An operator's stand for a press loader needs the upper half of its control box, which holds the screen and the emergency stop. The face is tilted 30 degrees towards the operator. The touch panel has a bezel 204 x 145 mm, a body of 182 x 130 mm that reaches 28 mm in, and M3 inserts at ±97 and ±50 mm from its centre. The stop button has a 22 mm thread, a 40 mm mushroom and 28 mm of depth, is struck with 22 N or more, and belongs to the left of the screen.

A cable enters through an M16 gland on the operator's side. Below, a floor plate closes the box; it has M4 nuts on the operator's side at ±20 mm from the middle, 26 mm above the box's underside. At the back, two M4 screws come up through the floor into lugs, which are welded inside the box at ±97 mm from the middle. A hook is welded to the outside of its right side. Gloves are oily. 150 a year.

Screen and button side by side set the width: 204 mm of bezel and a 40 mm mushroom fit on 256 mm with the screen 18 mm right of centre. The mushroom then stands just clear of the bezel. The face is 176 mm deep.

The box is a tray of 1.5 mm DC01 steel with all four sides bent down 44 mm. The sides stiffen the face against blows on the button, and leave about 14 mm for wires below it.

The laser cuts the 184 x 132 mm window, the 22.4 mm button hole, the gland's hole and all screw holes in the flat blank. The floor screws lie 18 mm below the face, in the operator's side, where the gland also sits.

The tray is too limp to tumble, so its edges are brushed by hand before powder coating.

CAD program (FreeCAD, mm):

```python
"""Console."""

import math

import FreeCAD as App
import Part
from FreeCAD import Vector

DOWN = Vector(0, 0, -1)
RIGHT = Vector(1, 0, 0)
BACK = Vector(0, 1, 0)
SIDES = (1, -1)
EDGE_BREAK = 0.3  # on cut edges that a hand meets
THIN = 1.5
CONSOLE_W = 256
CONSOLE_L = 176
CONSOLE_H = 44
SCREEN_X, STOP_AT = 18, (-105, 45)
CLEARANCE = {3: 3.4, 4: 4.5, 5: 5.5, 6: 6.6, 8: 9, 10: 11, 12: 13.5}


def clear(m, way, depth, points):
    """Through holes for screws of size m."""
    return plain(CLEARANCE[m], way, depth, points)


def plain(d, way, depth, points):
    return [Part.makeCylinder(d / 2, depth, Vector(*p), way) for p in points]


def corners(x, y, z):
    return [(s * x, k * y, z) for s in SIDES for k in SIDES]


def block(x0, x1, y0, y1, z0, z1):
    corner = Vector(min(x0, x1), min(y0, y1), min(z0, z1))
    return Part.makeBox(abs(x1 - x0), abs(y1 - y0), abs(z1 - z0), corner)


def flange(root, out, rise, width, height, t):
    """A bent flange. root: the middle of the edge where the flat ends, on the outer face; height: over the outer face."""
    r = t
    bend = r + t
    side = out.cross(rise)
    start = root - side * (width / 2)
    c = math.sqrt(0.5)

    def at(u, v):
        return start + out * u + rise * v

    section = Part.Wire([
        Part.Arc(at(0, 0), at(bend * c, bend - bend * c), at(bend, bend)).toShape(),
        Part.LineSegment(at(bend, bend), at(bend, height)).toShape(),
        Part.LineSegment(at(bend, height), at(r, height)).toShape(),
        Part.LineSegment(at(r, height), at(r, bend)).toShape(),
        Part.Arc(at(r, bend), at(r * c, bend - r * c), at(0, t)).toShape(),
        Part.LineSegment(at(0, t), at(0, 0)).toShape(),
    ])
    return Part.Face(section).extrude(side * width)


def break_edges(panel, t, size):
    """Chamfers the cut edges of a panel t thick. Round holes stay square."""
    cut_faces = [f for f in panel.Faces if f.Area < t * f.OuterWire.Length / 2]
    edges = [e for f in cut_faces for e in f.Edges if e.Length > t + 0.01 and not e.isClosed()]
    return panel.makeChamfer(size, edges)


PANEL_THREAD = 22
PANEL_PLAY = 0.4
PANEL_HOLE = PANEL_THREAD + PANEL_PLAY


def tray(width, length, height):
    """A sheet whose outer face lies on z = 0, with four flanges turned down, which meet at the corners."""
    x, y = width / 2 - 2 * THIN, length / 2 - 2 * THIN
    sheet = block(-x, x, -y, y, -THIN, 0)
    sides = []
    for s in SIDES:
        sides += [
            flange(Vector(s * x, 0, 0), RIGHT * s, DOWN, 2 * y - 1, height, THIN),
            flange(Vector(0, s * y, 0), BACK * s, DOWN, 2 * x - 1, height, THIN),
            block(s * width / 2, s * (width / 2 - THIN), -length / 2, length / 2, -height, -3 * THIN),
            block(THIN + 0.3 - width / 2, width / 2 - THIN - 0.3, s * length / 2, s * (length / 2 - THIN), -height, -3 * THIN),
        ]
    return sheet.multiFuse(sides).removeSplitter()


def window(at, width, height):
    opening = block(at[0] - width / 2, at[0] + width / 2, at[1] - height / 2, at[1] + height / 2, -THIN, 0)
    return opening.makeFillet(0.5, [e for e in opening.Edges if e.BoundBox.ZLength > THIN / 2])


GLAND_X = -104
SCREEN_CUT, SCREEN_SCREWS, CONSOLE_SCREWS, CONSOLE_SCREW_Z = (184, 132), corners(97, 50, 0), (-20, 20), 26
CONSOLE_HOLES = {
    "stop": plain(PANEL_HOLE, DOWN, THIN, [(*STOP_AT, 0)]),
    "screen": clear(3, DOWN, THIN, [(SCREEN_X + x, y, 0) for x, y, _ in SCREEN_SCREWS]),
    "floor": clear(4, BACK, THIN, [(x, -CONSOLE_L / 2, CONSOLE_SCREW_Z - CONSOLE_H) for x in CONSOLE_SCREWS]),
    "gland": plain(16.3, BACK, THIN, [(GLAND_X, -CONSOLE_L / 2, -CONSOLE_H / 2)])}

console = tray(CONSOLE_W, CONSOLE_L, CONSOLE_H)
console = console.cut(window((SCREEN_X, 0), *SCREEN_CUT))
console = console.cut([hole for holes in CONSOLE_HOLES.values() for hole in holes])
console = break_edges(console, THIN, EDGE_BREAK)

result = console
Part.show(result)
```
